- The closed stop of a hinged lathe guard: it takes the load when someone leans on the shut hood.
- Datum: the upper front edge of the aluminium rail that carries it. The rail's front face is 40 mm high, with M5 slot nuts 20 mm below the datum.
- A hard bumper, head 16 mm across and 3.5 mm high with a stem for a 6.5 mm hole, meets the guard's plate 33 mm in front of the datum and 3 mm below it.
- Worst load on the bumper, with the hood set furthest forward: 2.2 kN downward.
- The stop can be raised by at least 2 mm at assembly, and must not slip down under load.
- Room: 48 mm wide, 60 mm forward, and down to 61 mm below the datum.
- Chips and coolant; 400 a year.

A load in front of a vertical face suits a piece of stock angle: one leg on the rail, the other under the bumper. Sawing gives the form; two slots and one hole finish it.

The weakest section is the upright leg at its slots, where 38.1 mm of width less two 5.5 mm slots leaves 27.1 mm. There 2.2 kN acts 29 mm away. At 8 mm thick the stress is 221 MPa, against a yield of 240 MPa for 6061-T6, a thin margin; 6.35 mm stock would pass yield.

The slots run downward from the screws, which stand at their upper ends. The angle can be raised, but from its lowest setting the screws catch it if the clamping slips. Both legs are 50 mm long, so the foot ends 56.5 mm below the rail's top edge.

CAD program (CadQuery, mm):

```python
"""Rest angle, about the middle of its upper rear edge, which lies 6.5 mm below the rail's upper front edge."""

import cadquery as cq

SHEET = 3
CLEAR = {4: 4.5, 5: 5.5, 6: 6.6, 8: 9, 12: 13.5}  # clearance holes, ISO 273
RAIL_H = 40
NUT_L = 22  # slot nut I8
BUMPER_HOLE = 6.5
STOP_PITCH = NUT_L + 1  # between the two screws of each stop
REST_W = 38.1
REST_LEG = 50
REST_BUMPER = 33
REST_TRAVEL = 27
REST_T, REST_ROOT, REST_TOE = 8, 1, 4
REST_BUMPER_H = 3.5
REST_Z = -SHEET - REST_BUMPER_H
REST_SLOT = RAIL_H / 2 + REST_Z  # the screws stand at the slots' upper ends, which catch a rest that slips

angle = (
    cq.Workplane("YZ")
    .polyline([
        (0, 0),
        (-REST_LEG, 0),
        (-REST_LEG, -REST_T),
        (-REST_T, -REST_T),
        (-REST_T, -REST_LEG),
        (0, -REST_LEG),
    ])
    .close()
    .extrude(REST_W / 2, both=True)
)
for corner, radius in (((-REST_T, -REST_T), REST_ROOT), ((-REST_LEG, -REST_T), REST_TOE), ((-REST_T, -REST_LEG), REST_TOE)):
    angle = angle.edges(cq.selectors.NearestToPointSelector((0, *corner))).fillet(radius)

slots = (
    cq.Workplane("XZ", origin=(0, 0, -REST_SLOT - REST_TRAVEL / 2))
    .rarray(STOP_PITCH, 1, 2, 1)
    .slot2D(REST_TRAVEL + CLEAR[5], CLEAR[5], 90)
    .extrude(REST_T)
)
angle = (
    angle.cut(slots)
    .copyWorkplane(cq.Workplane("XY"))
    .pushPoints([(0, -REST_BUMPER)])
    .hole(BUMPER_HOLE)
)

result = angle
```
